Under a wafer platform, this unit turns a piezo stack's 56 µm outward push into 140 µm of lift without play or rubbing. The datum is on its underside, below the stack's tip, x outward and z up. The stack with its end caps is 95 mm long on z = 10.5, ending at x = 0 in a domed tip on an 8 mm stem; its tail is 13.9 mm wide and 21 mm high, and leads leave sideways at x = -75. M4 screws from below hold the unit at x = -5.25 and 22.5, y = ±7.5; the platform, kept level, is screwed on at z = 21 with M3 at x = 19, y = ±6. At x = 32.5 an M4 bolt, its 8 mm shank 9.6 mm long, holds 16 mm disc springs 5.6 mm high that press down with 330 N, even with no stack fitted. Stack force reaches 1,600 N; the room is 28 mm wide, from x = -103 to 41.5; 300 a year.

No play means no joints, so frame, hinge, lever and link are one block of 17-4PH. The ratio 140 / 56 = 2.5 sets the arms: the hinge is 9 mm above the stack's axis, and the link 22.5 mm out.

The hinge is 0.7 mm thick between 3 mm notches. Turning 6.2 mrad bends it to about 250 MPa, and the stack's force adds 1,600 / (24 x 0.7) = 95 MPa, against a yield of 1,170. The link's 0.5 mm blade lets its head stay level while the lever tilts.

If the stack is missing, the springs push the lever onto a lip after 0.35 mm, before the hinge can yield.

Milling, drilling and tapping come before hardening. The 8.5 mm stem hole is drilled from the tail, and its point ends inside the 2 mm slit that is cut later, so the tip meets a clean wire-cut flat. Window and profile are wire-eroded last, straight through, with 0.5 mm corners.

CAD program (OpenSCAD, mm):

```openscad
// Amplifier.

$fn = 96;
eps = 0.01;

GAIN = 2.5;
AMP_W = 24;
AMP_H = 21;
AMP_R = 8;
SHORT_ARM = 9;
HINGE_T = 0.7;
NOTCH_R = 3;
THROAT = 2;
SLIT = 1;
WIRE_R = 0.5;
POST_L = 6.5;
WINDOW_L = 86.5;
WINDOW_W = 14;
BACK_L = 6;
PUSH_HOLE = 8.5;
PUSH_POINT = 1.55;
LEAD_X = -75;
LEAD_HOLE = 6;
TOE_H = 6.5;
TIP_Z = 10.5;
// without its stack the lever lands on the toe's lip, after 9 mrad
LIP_L = 3;
LIP_GAP = 0.35;
// the link: a blade on the lever, and its head
BLADE_T = 0.5;
HEAD_T = 3.5;
HEAD_IN = 7;
HEAD_OUT = 1.5;
LINK_SCREW_Y = 6;
AMP_SCREW_Y = 7.5;
AMP_TAP_DEPTH = 6.8;
STACK_Z = AMP_H / 2;
HINGE_Z = AMP_H / 2 + SHORT_ARM;
LONG_ARM = GAIN * SHORT_ARM;
WINDOW_X = -THROAT - POST_L;
SPRING_X = LONG_ARM + 10;
AMP_BACK = WINDOW_X - WINDOW_L - BACK_L;
AMP_FRONT = SPRING_X + 8;
AMP_SCREWS = [for (x = [WINDOW_X + POST_L / 2, LONG_ARM], s = [-1, 1]) [x, s * AMP_SCREW_Y]];  // the tail is free to grow
LINK_SCREWS = [for (s = [-1, 1]) [LONG_ARM - HEAD_IN / 2, s * LINK_SCREW_Y]];
BOLT_HOLE = 8.8;

function unit(v) = v / norm(v);

// The arc of radius r that rounds corner p between its neighbours a and b.
function corner_arc(a, p, b, r, steps = 24) =
    let (u = unit(a - p), v = unit(b - p),
         half = acos(u * v) / 2,
         centre = p + unit(u + v) * r / sin(half),
         from = p + u * r / tan(half) - centre,
         start = atan2(from[1], from[0]),
         turn = sign(cross(v, u)) * (180 - 2 * half))
    [for (i = [0 : steps]) centre + r * [cos(start + turn * i / steps), sin(start + turn * i / steps)]];

// A polygon from corners (x, z, radius).
module rounded_polygon(corners) {
    n = len(corners);
    xz = [for (c = corners) [c[0], c[1]]];
    polygon([for (i = [0 : n - 1])
        each corners[i][2] > 0
            ? corner_arc(xz[(i + n - 1) % n], xz[i], xz[(i + 1) % n], corners[i][2])
            : [xz[i]]]);
}

// A rounded rectangle that starts at x = 0 and is centred on y.
module rounded_rectangle(l, w, r) {
    translate([r, r - w / 2])
        offset(r = r)
            square([l - 2 * r, w - 2 * r]);
}

module amplifier_outline() {
    translate([AMP_BACK, 0])
        rounded_rectangle(AMP_FRONT - AMP_BACK, AMP_W, AMP_R);
}

// What the wire takes out of the block's side, in x and z.
module amplifier_cuts() {
    r = WIRE_R;
    notch_z = HINGE_T / 2 + NOTCH_R;
    over = AMP_H + 1;
    out = AMP_FRONT + 1;
    lip = AMP_FRONT - LIP_L;
    sole = TOE_H + SLIT;
    inner = LONG_ARM - BLADE_T / 2;
    outer = LONG_ARM + BLADE_T / 2;
    head_z = AMP_H - HEAD_T;
    heel = LONG_ARM - HEAD_IN - SLIT;

    slit = [[-THROAT, HINGE_Z - notch_z, 0], [-THROAT, TOE_H, r], [lip, TOE_H, r], [lip, sole - LIP_GAP, 0],
            [out, sole - LIP_GAP, 0], [out, sole, 0], [0, sole, 0], [0, HINGE_Z - notch_z, 0]];
    behind_link = [[heel, over, 0], [heel, head_z - 2 * SLIT, 0], [inner - 3 * r, TIP_Z, r], [inner, TIP_Z, r],
                   [inner, head_z, r], [LONG_ARM - HEAD_IN, head_z, 0], [LONG_ARM - HEAD_IN, over, 0]];
    before_link = [[LONG_ARM + HEAD_OUT, over, 0], [LONG_ARM + HEAD_OUT, head_z, 0], [outer, head_z, r],
                   [outer, TIP_Z, r], [out, TIP_Z, 0], [out, over, 0]];

    for (corners = [slit, behind_link, before_link])
        rounded_polygon(corners);
    for (s = [-1, 1])
        translate([0, HINGE_Z + s * notch_z])
            circle(NOTCH_R);
    translate([LEAD_X, STACK_Z])
        circle(d = LEAD_HOLE);
}

// The bore for the stem of the stack's tip, from the back to its conical point.
module push_hole() {
    translate([0, 0, STACK_Z])
        rotate([0, 90, 0])
            rotate_extrude()
                polygon([[0, AMP_BACK - 1], [PUSH_HOLE / 2, AMP_BACK - 1],
                         [PUSH_HOLE / 2, -THROAT], [0, -THROAT + PUSH_POINT]]);
}

module amplifier() {
    difference() {
        linear_extrude(AMP_H)
            difference() {
                amplifier_outline();
                translate([WINDOW_X - WINDOW_L, 0])
                    rounded_rectangle(WINDOW_L, WINDOW_W, WIRE_R);
            }
        rotate([90, 0, 0])
            linear_extrude(2 * AMP_W, center = true)
                amplifier_cuts();
        push_hole();
        for (p = concat(AMP_SCREWS, [[SPRING_X, 0]]))
            translate([p[0], p[1], -eps])
                cylinder(d = 4, h = AMP_TAP_DEPTH + eps);
        translate([SPRING_X, 0, TOE_H + SLIT - eps])
            cylinder(d = BOLT_HOLE, h = TIP_Z - TOE_H - SLIT + 2 * eps);
        for (p = LINK_SCREWS)
            translate([p[0], p[1], AMP_H - HEAD_T - eps])
                cylinder(d = 3, h = HEAD_T + 2 * eps);
    }
}

amplifier();
```
